- Body of a 42 g ducted quadcopter: carries motors, cell, board and canopy, and guards the propellers. 50,000 a year.
- Datum: craft's middle, at the height of the motors' mounting faces; nose to -y.
- Motors at (±28.28, ±28.28), each on three M1.4 x 3 screws from below, on a 6.6 mm circle; motor threads 1.6 mm deep. Front left motor (+x, -y): one screw at 321.5° from +x; the others mirror it. A 3 mm clip turns just below each face, and the shaft ends 1.8 mm below it. Opposite that screw, a solder tab reaches 9.3 mm from the motor's axis, 0.5 mm above the face.
- Propellers: 44.8 mm, tips sweeping z = 10 to 12.
- Cell: 14 g, 16.2 mm wide, 6.0 to 6.6 thick, slid in along y, below z = 6.
- Board dampers: 2.6 mm bores at (±18.1, 0) and (0, 18.1), standing at z = 9.6. The board is 26.6 mm square, turned 45°, at z = 11.0 to 12.0, with ears of 2.9 mm radius round the dampers; its plugs hang down to z = 5.6. Canopy tabs, 0.9 mm thick, rest at z = 13.5 under 1.4 x 4 tapping screws.
- Each motor lifts 0.65 N; wall hits at 5 m/s.

Flight loads are under a newton a motor, so the wall hits decide: the frame must bend and return. PP does that at low mass, and injection moulding makes it in one piece.

Each ring has a 23.4 mm throat radius, 1.0 mm outside the propeller, and hangs on five braces that blend into a 1.6 mm seat. A 3 mm screw then has 1.4 mm left for the motor's thread. A 3.6 mm hole clears the turning clip.

The cell slides through a cradle 16.1 mm wide and 6.3 mm high. A 0.5 mm bump on each lower strap leaves 5.8 mm, so even the thinnest cell is gripped. Lower straps lie 5.2 to 9.2 mm from the middle and upper ones 1.6 to 4.2 mm. As they never overlap, a two-plate mould with 1.2° draft needs no slide.

The posts are 2.8 mm thick, to fill the dampers' bores. Their 1.1 mm pilot holes are 3.8 mm deep; the screws reach 3.1 mm.

The part in build123d (millimetres):

```python
"""Frame. z = 0 is the underside of the cradle, 3.4 mm below the motors' mounting faces."""

import functools
import math
from build123d import *

DIAGONAL = 80
ARM = DIAGONAL / 2 / math.sqrt(2)
ROTORS = {"front left": (1, -1, 1, 0, -52), "rear left": (1, 1, -1, 110, -119), "rear right": (-1, 1, 1, 67, -85), "front right": (-1, -1, -1, 60, 24)}
DRAFT = 1.2
SLOPE = math.tan(math.radians(DRAFT))
LEAD_IN = 0.3  # the length of the cone at the mouth of each fit
WIDE_LEAD, SLIM_LEAD = (LEAD_IN * math.tan(math.radians(angle)) for angle in (30, 15))  # what it takes off the radius; the slim one is for thin walls
RING_BOTTOM, RING_TOP, PARTING = 13.1, 16.6, 16.2
DUCT_R, RING_FOOT_R, LIP_R = 23.4, 24.75, 25.65
INNER_BRACE = 141.5  # of the front left duct; the other ducts mirror it
BRACE_TURNS = (0, 78.5, -78.5, 146, -146)
BRACE_W, BRACE_EDGE = 1.5, 0.4  # at the seat; the draft widens it toward the ring
SEAT_BOTTOM, SEAT_TOP, SEAT_R, LOBE_R, RELIEF_D = 1.8, 3.4, 4.2, 1.75, 3.6
SEAT_BLEND, ROOT_TO = 1.0, 6
BRACE_UPPER = [(3, SEAT_TOP - 0.1), (9, 3.6), (15, 4.6), (19.5, 6.3), (22.1, 8.9), (DUCT_R - 0.36, RING_BOTTOM)]
BRACE_LOWER = [(3, SEAT_BOTTOM + 0.1), (9, 1.9), (15.4, 2.7), (20.6, 4.5), (23.9, 7.6), (25.1, RING_BOTTOM)]
BRACE_EDGES = [(BRACE_UPPER, (DUCT_R + 0.75, 15.7), (0.5, 1)), (BRACE_LOWER, (LIP_R - 0.4, 15.7), (0.04, 1))]  # both fade into the ring
MOTOR_PCD = 6.6
SCREW_CLEAR = 1.6
LINK_TOP, BAR_W, BAR_H, BAR_FLARE = 16.45, 1.6, 3.0, 0.4
END_BAR, SIDE_BAR = (9.6, 45.2, 42.6), (6.4, 39.6, 41.0)  # half span, distance of the ends and of the middle from the centre
KEYHOLE_AT, KEYHOLE_D, KEYHOLE_GAP, KEYHOLE_T, KEYHOLE_BACK = 25.1, 2.3, 1.3, 1.5, 21.8
POST_AT, POST_D, POST_TOP, PILOT_D, PILOT_DEPTH = 18.1, 2.8, 16.9, 1.1, 3.8
POSTS = [(POST_AT, 0), (-POST_AT, 0), (0, POST_AT)]
PAD_D, PAD_TOP, BRIDGE_BOTTOM, BRIDGE_W, EAR_ROOM_R = 4.6, 13.0, 11.3, 2.0, 3.3
SLOT_W, SLOT_H, STRAP_T = 16.1, 6.3, 1.0  # the slot of a 1S 480 to 680 mAh stick cell; it grips a pouch of 16.2 x 6.5
RAMP_L, RAMP_H = 0.8, 0.3  # on both edges of each strap, so that none cuts the cell's foil
BUMP_H, BUMP_CREST, BUMP_FOOT = 0.5, (5, 0.5), 10  # in the middle of each lower strap, which bows under it and so grips cells of 6.0 to 6.6
SLOT_TOP = STRAP_T + SLOT_H
RAIL_X, RAIL_W, RAIL_BOTTOM, RAIL_END = 8.85, 1.95, 6.2, 13.8
LOWER_STRAP, UPPER_STRAP = (5.2, 9.2), (1.6, 4.2)  # from and to along y; staggered, so that the mould needs no slide
SHUT_OFF, SHUT_LAP = 3, 0.05  # the mould's halves meet at this lean on both sides of each lower loop, this far outside its strap
BAY, BAY_FLOOR = 19.8, 8.5  # the room for the board reaches to |x| + |y| = BAY
DOWN = (Align.CENTER, Align.CENTER, Align.MAX)


def polar(r, degrees, *z):
    return (r * math.cos(math.radians(degrees)), r * math.sin(math.radians(degrees)), *z)


def turned(points):
    """A solid of revolution about z from its (radius, z) outline."""
    return Solid.revolve(Face(Wire.make_polygon([(r, 0, z) for r, z in points])), 360, Axis.Z)


def frustum(lower, z0, upper, z1):
    """The solid between two polygons at two heights."""
    return Solid.make_loft([Wire.make_polygon([(*p, z) for p in ring]) for ring, z in ((lower, z0), (upper, z1))], ruled=True)


def drafted_box(x0, x1, y0, y1, z0, z1):
    """A box of these sizes at its bottom, which widens upward by the draft."""
    ring = lambda g: [(x0 - g, y0 - g), (x1 + g, y0 - g), (x1 + g, y1 + g), (x0 - g, y1 + g)]
    return frustum(ring(0), z0, ring((z1 - z0) * SLOPE), z1)


def inner_brace(sx, sy):
    """The direction of a duct's inner brace and of its motor's tab."""
    x, y = polar(1, INNER_BRACE)
    return math.degrees(math.atan2(-sy * y, sx * x))


MOTOR_PLACES = [Location((sx * ARM, sy * ARM, 0), (0, 0, inner_brace(sx, sy))) for sx, sy, *_ in ROTORS.values()]
SCREW_SPOTS = [polar(MOTOR_PCD / 2, 60 + 120 * k) for k in range(3)]


@functools.cache
def brace():
    with BuildPart() as part:
        with BuildSketch(Plane.XZ):
            with BuildLine():
                upper, lower = (Spline(*points, end, tangents=((1, 0), way)) for points, end, way in BRACE_EDGES)
                Line(upper @ 0, lower @ 0)
                Line(upper @ 1, lower @ 1)
            make_face()
        extrude(amount=BRACE_W, both=True)
        add(drafted_box(0, LIP_R + 1, -BRACE_W / 2, BRACE_W / 2, SEAT_BOTTOM - 1, RING_TOP), mode=Mode.INTERSECT)
        fillet([e for e in part.edges() if e.length > 15], BRACE_EDGE)
    return part.part


@functools.cache
def duct():
    """A ring with its bell mouth, five braces and the motor seat; the inner brace lies along +x."""
    with BuildPart() as part:
        with BuildSketch(Plane.XZ):
            with BuildLine():
                ThreePointArc((DUCT_R, RING_BOTTOM), (DUCT_R + 0.3, 15), (LIP_R - 1, RING_TOP - 0.25))
                ThreePointArc((LIP_R - 1, RING_TOP - 0.25), (LIP_R - 0.4, RING_TOP), (LIP_R, PARTING))
                ThreePointArc((LIP_R, PARTING), (RING_FOOT_R + 0.3, 14.8), (RING_FOOT_R, RING_BOTTOM))
                Line((RING_FOOT_R, RING_BOTTOM), (DUCT_R, RING_BOTTOM))
            make_face()
        revolve(axis=Axis.Z)
        add([brace().rotate(Axis.Z, turn) for turn in BRACE_TURNS])
        with BuildSketch(Plane.XY.offset(SEAT_BOTTOM)):
            Circle(SEAT_R)
            with Locations(SCREW_SPOTS):
                Circle(LOBE_R)
            for turn in BRACE_TURNS:  # the seat blends into each brace
                SlotCenterPoint(polar(ROOT_TO - 1.5, turn), polar(ROOT_TO, turn), BRACE_W - 0.15)
            offset(amount=SEAT_BLEND)
            offset(amount=-SEAT_BLEND)
        extrude(amount=SEAT_TOP - SEAT_BOTTOM)
        with Locations((0, 0, SEAT_TOP)):
            Cylinder(RELIEF_D / 2, SEAT_TOP, align=DOWN, mode=Mode.SUBTRACT)
            with Locations(SCREW_SPOTS):
                Cylinder(SCREW_CLEAR / 2, SEAT_TOP, align=DOWN, mode=Mode.SUBTRACT)
    return part.part


def bowed_bar(half, ends, middle):
    """A bar between two rings on the +y side, bowed in plan, flared into the rings and narrower below."""
    def outline(w, z):
        near, far = (Edge.make_three_point_arc((-half, ends + s * (w / 2 + BAR_FLARE), z), (0, middle + s * w / 2, z), (half, ends + s * (w / 2 + BAR_FLARE), z)) for s in (-1, 1))
        return Wire([near, Edge.make_line(near @ 1, far @ 1), far, Edge.make_line(far @ 0, near @ 0)])
    return Solid.make_loft([outline(BAR_W - 2 * BAR_H * SLOPE, LINK_TOP - BAR_H), outline(BAR_W, LINK_TOP)], ruled=True)


@functools.cache
def keyhole_link():
    """The flat spring link between two rings, on the +y side."""
    with BuildPart() as part:
        with BuildSketch(Plane.XY.offset(LINK_TOP)):
            with BuildLine():
                ThreePointArc((0, KEYHOLE_BACK), (2.6, KEYHOLE_BACK + 0.9), (4, KEYHOLE_BACK + 2.7))
                Polyline((4, KEYHOLE_BACK + 2.7), (3.3, 30.2), (2.4, 30))
                Spline((2.4, 30), (1.2, 28.7), (KEYHOLE_GAP / 2, 27.2), (KEYHOLE_GAP / 2 + 0.1, KEYHOLE_AT))
                Polyline((KEYHOLE_GAP / 2 + 0.1, KEYHOLE_AT), (0, KEYHOLE_AT), (0, KEYHOLE_BACK))
            make_face()
            mirror(about=Plane.YZ)
            with Locations((0, KEYHOLE_AT)):
                Circle(KEYHOLE_D / 2, mode=Mode.SUBTRACT)
        extrude(amount=-KEYHOLE_T)
    return part.part


def duct_throats():
    """The air in the four bell mouths, which nothing may enter."""
    throat = turned([(0, 9), (DUCT_R + 0.35, 9), (DUCT_R + 0.45, RING_BOTTOM + 1), (LIP_R - 0.75, PARTING - 0.1), (LIP_R - 0.45, RING_TOP + 1), (0, RING_TOP + 1)])
    return [throat.moved(place) for place in MOTOR_PLACES]


def board_bay():
    """The hollow that the board lies in, between the rails' rising ends."""
    ring = lambda reach, x: [(x, x - reach), (x, reach - x), (x - 5, reach - x + 5), (5 - x, reach - x + 5), (-x, reach - x), (-x, x - reach), (5 - x, x - reach - 5), (x - 5, x - reach - 5)]
    return frustum(ring(BAY - 0.4, 10.8), 12.4, ring(BAY, 11), RING_TOP + 1).fuse(frustum(ring(BAY - 4, 10.6), BAY_FLOOR, ring(BAY - 0.4, 10.8), 12.4))


def ear_rooms():
    return [Solid.make_cone(EAR_ROOM_R, EAR_ROOM_R + 0.2, RING_TOP + 1 - PAD_TOP, Plane((x, y, PAD_TOP))) for x, y in POSTS]


def loop_rooms():
    """The inside of the cradle's two lower loops, with the ramps and bumps of their floors."""
    (y0, y1), low, top = LOWER_STRAP, STRAP_T - 1.5 * RAMP_H, BAY_FLOOR + 3.5
    (length, width), middle = BUMP_CREST, (y0 + y1) / 2
    oblong = lambda x, y: [(-x, middle - y), (x, middle - y), (x, middle + y), (-x, middle + y)]
    foot = STRAP_T - RAMP_H * (1 + SHUT_LAP / RAMP_L)
    lap = SHUT_LAP + (top - foot) * math.tan(math.radians(SHUT_OFF))
    with BuildPart() as room:
        with BuildSketch(Plane.YZ):
            Polygon((y0 - SHUT_LAP, foot), (y0 + RAMP_L, STRAP_T), (y1 - RAMP_L, STRAP_T), (y1 + SHUT_LAP, foot), (y1 + lap, top), (y0 - lap, top), align=None)
        extrude(amount=SLOT_W, both=True)
        add(drafted_box(-SLOT_W / 2, SLOT_W / 2, 0, RAIL_END, low - 0.1, top + 1), mode=Mode.INTERSECT)
        add(frustum(oblong(BUMP_FOOT / 2, (y1 - y0 + RAMP_L) / 2 - 0.1), low - 0.2, oblong(length / 2, width / 2), STRAP_T + BUMP_H), mode=Mode.SUBTRACT)
    return [room.part.solid(), room.part.solid().rotate(Axis.Z, 180)]


@functools.cache
def centre_parts():
    """Cradle, bridges, links and bars: all that joins the four ducts."""
    post = POST_TOP - PAD_TOP
    with BuildPart() as part:
        with BuildSketch(Plane.YZ):  # the rails
            Polygon((-RAIL_END, LINK_TOP - 0.15), (-RAIL_END + 0.3, 10.5), (-LOWER_STRAP[1] - 0.3, RAIL_BOTTOM), (LOWER_STRAP[1] + 0.3, RAIL_BOTTOM), (RAIL_END - 0.3, 10.5), (RAIL_END, LINK_TOP - 0.15), align=None)
        extrude(amount=RAIL_X + RAIL_W, both=True)
        half = RAIL_W / 2 - (LINK_TOP - RAIL_BOTTOM) * SLOPE
        add(Compound([drafted_box(s * RAIL_X - half, s * RAIL_X + half, -20, 20, RAIL_BOTTOM - 0.5, RING_TOP) for s in (1, -1)]), mode=Mode.INTERSECT)
        for s in (1, -1):
            add(drafted_box(-SLOT_W / 2 - STRAP_T, SLOT_W / 2 + STRAP_T, *sorted(s * y for y in LOWER_STRAP), 0, RAIL_BOTTOM + 0.6))
        with BuildSketch(Plane.YZ):  # the upper straps
            y0, y1 = UPPER_STRAP
            Polygon((y0, SLOT_TOP + RAMP_H), (y0 + RAMP_L, SLOT_TOP), (y1 - RAMP_L, SLOT_TOP), (y1, SLOT_TOP + RAMP_H), (y1 + 0.04, BAY_FLOOR + 1), (y0 - 0.04, BAY_FLOOR + 1), align=None)
            mirror(about=Plane.YZ)
        extrude(amount=RAIL_X, both=True)
        bridge = drafted_box(-5.8, 5.8, POST_AT - BRIDGE_W / 2, POST_AT + BRIDGE_W / 2, BRIDGE_BOTTOM, LINK_TOP - 0.15)
        add([bridge.rotate(Axis.Z, turn) for turn in (0, 90, -90)])
        add([board_bay(), *ear_rooms(), *loop_rooms()], mode=Mode.SUBTRACT)
        add([keyhole_link().rotate(Axis.Z, turn) for turn in (0, 90, 180, 270)])
        add([bowed_bar(*END_BAR).rotate(Axis.Z, turn) for turn in (0, 180)] + [bowed_bar(*SIDE_BAR).rotate(Axis.Z, turn) for turn in (90, 270)])
        add(duct_throats(), mode=Mode.SUBTRACT)
        with Locations([(x, y, PAD_TOP) for x, y in POSTS]):
            Cylinder(PAD_D / 2, PAD_TOP - BRIDGE_BOTTOM - 0.3, align=DOWN)
            add(turned([(0, 0), (POST_D / 2, 0), (POST_D / 2 - 0.04, post - LEAD_IN), (POST_D / 2 - 0.04 - SLIM_LEAD, post), (0, post)]))
    return part.part


@functools.cache
def make_frame():
    with BuildPart() as part:
        add(centre_parts())
        add([duct().moved(place) for place in MOTOR_PLACES])
        with Locations([(x, y, POST_TOP) for x, y in POSTS]):
            Cone(PILOT_D / 2 - 0.02, PILOT_D / 2 + 0.02, PILOT_DEPTH, align=DOWN, mode=Mode.SUBTRACT)
    return part.part


result = make_frame()
```
